This is the horizontal tail of a 33 g model airplane, with its elevator. It sits 170 mm behind the balance point, so keep it under 1 g.

Datum: middle of the elevator's hinge, x left, y aft, z up. The fuselage has a slot open to the rear, from y -32.5, between z -1.5 and 1.6. From y -1.4 back it is open above, and its floor falls away at 26 degrees to let the elevator turn. The fin's tab, 3 thick, comes down through the tailplane from y -26 to -10. The rudder swings 24 degrees each way above the middle; its lower edge is at z 6 and reaches back to y 21.5.

The elevator turns up to 20 degrees each way against an air load under 2 mN m. A control horn drives it at x 16.5: a blade 1 x 3.2 that enters the top face at y 6.3, leaning 22 degrees forward as it goes down. Its foot lies on the top face, 4 wide and from y 2.4 to 9. A U of 0.8 mm wire stiffens the middle from below: cross bar at y 5, legs at x ±12.5 back to y 13. Span about 140 mm. We build 100,000 a year.

Tailplane and elevator are one moulding in fine polypropylene beads. At 3 mm thick and 35 g/l it weighs about 0.6 g.

The hinge is a web of the same foam, 0.5 mm thick and 1.4 mm long between two V-grooves. At 20 degrees its faces strain by 0.25 x 0.35 / 1.4 = 6 %. No hinge parts or tape are needed.

The elevator reaches 21 mm behind the hinge, but its middle is cut back to 10 mm. At 20 degrees up, that bridge rises to z 4.8 and passes under the rudder; at full chord it would rise to over 8 and strike.

The tab's slot has 0.1 mm all round for glue. The horn's slot is longer than its blade is wide, because the blade goes through at a slant. The wire lies in a groove 0.9 mm deep, just inside the underside. Outer edges are rounded by 1.2 mm. Shallow ribs at 3.3 mm pitch decorate the elevator's top and stay clear of the horn's foot.

The model, in CadQuery:

```python
"""Tailplane."""

import math
import cadquery as cq


def tan(degrees):
    return math.tan(math.radians(degrees))


GLUE_GAP = 0.1  # where a piece slides into foam
LINE_DEEP = 0.45
RIB_WIDE = 2.2
TAIL_THICK = 3
TAIL_EDGE = 1.2
ELEVATOR_Y = 188  # the hinge in the airplane's frame, at z 10 there; TAIL_OUTLINE and FIN_TAB are in that frame too
TAIL_OUTLINE = [(0, 155.5, 0), (69, 166, 5), (69.8, 198.5, 4), (13, 209.5, 2), (8.5, 198, 2), (0, 198, 0)]  # x, y, corner radius
TAIL_RIB_PITCH, TAIL_RIBS_FROM, TAIL_RIB_COUNT = 3.3, 21.5, 14
HINGE_WEB, HINGE_LAND, HINGE_FLANK = 0.5, 1.4, 15  # the web strains 6 % at full throw
JOINER, JOINER_BEND, JOINER_HALF, JOINER_FRONT, JOINER_BACK = 0.8, 1.6, 12.5, 5, 13  # wire under the elevator's bridge
FIN_TAB = (162, 178, 7)  # from y, to y, bottom
HORN_THICK, HORN_REACH, HORN_HOLE_AFT, HORN_FOOT_AFT, HORN_WIDE = 1, 11, 1.8, 6.3, 3.2
HORN_LEAN = math.degrees(math.atan2(HORN_FOOT_AFT - HORN_HOLE_AFT, HORN_REACH))
ELEVATOR_HORN_X = 16.5


def rounded(corners):
    """A sketch through corners (x, y, radius)."""
    points = [c[:2] for c in corners]
    sketch = cq.Sketch().polygon([*points, points[0]])
    for x, y, radius in corners:
        if radius:
            sketch = sketch.reset().vertices(cq.NearestToPointSelector((x, y, 0))).fillet(radius)
    return sketch.reset()


def slot(x0, x1, y0, y1):
    """A rectangular cutter through the whole thickness."""
    return (
        cq.Workplane("XY")
        .center((x0 + x1) / 2, (y0 + y1) / 2)
        .rect(x1 - x0, y1 - y0)
        .extrude(TAIL_THICK, both=True)
    )


def groove(y0, y1, wide, deep):
    """A V-groove along y in the upper surface."""
    top = TAIL_THICK / 2
    return (
        cq.Workplane("XZ", origin=(0, y0, 0))
        .polyline([(0, top - deep), (wide, top + deep), (-wide, top + deep)])
        .close()
        .extrude(y0 - y1)
    )


def hinge_groove(reach, way):
    """A V-groove along x, on one side of the hinge's web."""
    mouth = HINGE_LAND / 2 + (TAIL_THICK - HINGE_WEB / 2) * tan(HINGE_FLANK)
    section = [(-HINGE_LAND / 2, HINGE_WEB / 2), (HINGE_LAND / 2, HINGE_WEB / 2), (mouth, TAIL_THICK), (-mouth, TAIL_THICK)]
    return cq.Workplane("YZ").polyline([(y, way * z) for y, z in section]).close().extrude(reach, both=True)


def horn_slot(x):
    """The slot that a horn's slanted blade passes through."""
    half = HORN_WIDE / 2 + 0.1
    return slot(
        x - HORN_THICK / 2 - 0.02,
        x + HORN_THICK / 2 + 0.02,
        HORN_FOOT_AFT - half - TAIL_THICK * tan(HORN_LEAN),
        HORN_FOOT_AFT + half,
    )


def joiner_groove():
    def wall(out):
        return [(JOINER_HALF + out, JOINER_FRONT - out, JOINER_BEND + out), (JOINER_HALF + out, JOINER_BACK + 0.3, 0)]

    half = [*wall(JOINER / 2 + 0.1), *wall(-JOINER / 2 - 0.1)[::-1]]
    plan = rounded([*half, *((-x, y, radius) for x, y, radius in half[::-1])])
    return cq.Workplane("XY", origin=(0, 0, JOINER + 0.12 - TAIL_THICK / 2)).placeSketch(plan).extrude(-TAIL_THICK)


def make_tailplane():
    """Tailplane and elevator in one; the origin is the middle of the hinge."""
    half = [(x, y - ELEVATOR_Y, radius) for x, y, radius in TAIL_OUTLINE]
    corners = [(0, half[0][1], 30), *half[1:-1], *((-x, y, radius) for x, y, radius in half[-2:0:-1])]
    ribs = [side * (TAIL_RIBS_FROM + TAIL_RIB_PITCH * k) for side in (1, -1) for k in range(TAIL_RIB_COUNT)]
    ribs += [-TAIL_RIBS_FROM + TAIL_RIB_PITCH * k for k in (1, 2)]
    tail = (
        cq.Workplane("XY", origin=(0, 0, -TAIL_THICK / 2))
        .placeSketch(rounded(corners))
        .extrude(TAIL_THICK)
        .faces("<Z or >Z")
        .edges()
        .fillet(TAIL_EDGE)
    )
    tail = tail.cut(hinge_groove(80, 1)).cut(hinge_groove(80, -1))
    rib = groove(2, 25, RIB_WIDE - 0.4, LINE_DEEP)
    for x in ribs:
        tail = tail.cut(rib.translate((x, 0, 0)))
    tail = tail.cut(horn_slot(ELEVATOR_HORN_X)).cut(joiner_groove())
    # slot for the fin's tab
    return tail.cut(
        slot(
            -TAIL_THICK / 2 - GLUE_GAP,
            TAIL_THICK / 2 + GLUE_GAP,
            FIN_TAB[0] - ELEVATOR_Y - GLUE_GAP,
            FIN_TAB[1] - ELEVATOR_Y + GLUE_GAP,
        )
    )


result = make_tailplane()
```
